Background: a sensor on a whirling arm looks for a fixed target once a turn. The target and a hand clamp sit on a small deck beside the arm, and this upright holds the deck up.

Requirements:

- It stands on a diagonal brace, a 25 mm square aluminium 6063 tube that rises at 50° to the floor. On the upright's centre line the brace's upper face is 459 mm above the floor.
- Its top carries a level 25 mm square tube of the same kind, with its underside at 812 mm.
- It stays within the brace's 25 mm width, as the arm passes on one side.
- Both joints are permanent and close the ends.
- A hand pushes sideways on the clamp with up to 80 N, at 910 mm above the floor.
- One a year, used indoors.

The push acts 451 mm above the foot: 80 × 0.451 = 36 N m. In a 25 × 25 × 2 tube that is 28 MPa at the foot. Welded 6063-T6 keeps about 65 MPa there, so the brace's own section is strong enough and stays within its width.

The lower end is mitred at 50°, so that the tube stands upright with its whole rim on the brace, ready for a weld all round. The upper end is square. The length is 353 mm on the centre line, and the mitre makes one side 30 mm longer than the other.

Brace and top tube close both ends. A 3 mm vent in one wall, 200 mm up, lets the air out during welding.

The model, in build123d:

```python
"""Stub post, drawn lying down: x runs up the post from the middle of its mitred foot, and z points the way the brace rises."""

import math
from collections import namedtuple
from build123d import *

TUBE, TUBE_WALL = 25, 2
HALF = TUBE / 2
X_POST = -80
Z_TOP = 730
DIAGONAL_ANGLE = 50
X_STUB = -307.5
Z_STUB = 812
X = Vector(1, 0, 0)
Z = Vector(0, 0, 1)
CUT, ON_FLOOR = Mode.SUBTRACT, (Align.CENTER, Align.CENTER, Align.MIN)
PITCH = {3: 0.5, 4: 0.7, 5: 0.8, 6: 1, 8: 1, 16: 1}
RIVET_NUT_HEAD = 7
Bore = namedtuple("Bore", "at along d depth kind", defaults=["drill"])  # kind: drill, sunk, ream, tap (through), blind (tapped) or pocket (blind and plain)
Tube = namedtuple("Tube", "length bores bevels", defaults=[(), (0, 0)])


def tan(degrees):
    return math.tan(math.radians(degrees))


def block(x0, x1, y0, y1, z0, z1, mode=Mode.ADD):
    with Locations(((x0 + x1) / 2, (y0 + y1) / 2, (z0 + z1) / 2)):
        Box(abs(x1 - x0), abs(y1 - y0), abs(z1 - z0), mode=mode)


def pin(at, along, d, length, mode=Mode.ADD):
    with Locations(Plane(at, z_dir=along)):
        Cylinder(d / 2, length, align=ON_FLOOR, mode=mode)


def drill(bores):
    for b in bores:
        pin(b.at, b.along, b.d, b.depth, CUT)
        if b.kind == "sunk":
            with Locations(Plane(b.at, z_dir=b.along)):
                Cone(RIVET_NUT_HEAD / 2, 0, RIVET_NUT_HEAD / 2, align=ON_FLOOR, mode=CUT)
        if b.kind in ("blind", "pocket"):
            pitch = PITCH[b.d] if b.kind == "blind" else 0
            core, depth = b.d - pitch, b.depth + 3 * pitch
            pin(b.at, b.along, core, depth, CUT)
            with Locations(Plane(Vector(b.at) + Vector(b.along) * depth, z_dir=b.along)):
                Cone(core / 2, 0, core / 2 / tan(59), align=ON_FLOOR, mode=CUT)


def vent(x):
    return Bore(X * x - Z * HALF, Z, 3, TUBE_WALL)


Z_STUB_FOOT = Z_TOP - (X_POST - X_STUB) * tan(DIAGONAL_ANGLE)
STUB_POST = Tube(Z_STUB - Z_STUB_FOOT, [vent(200)], (DIAGONAL_ANGLE, 0))
tube = STUB_POST

start, end = (HALF * tan(b) for b in tube.bevels)
with BuildPart() as part:
    with BuildSketch(Plane.XZ):
        Polygon((-start, -HALF), (tube.length - end, -HALF), (tube.length + end, HALF), (start, HALF), align=None)
    extrude(amount=HALF, both=True)
    inside = HALF - TUBE_WALL
    block(-TUBE, tube.length + TUBE, -inside, inside, -inside, inside, CUT)
    drill(tube.bores)

result = part.part
```
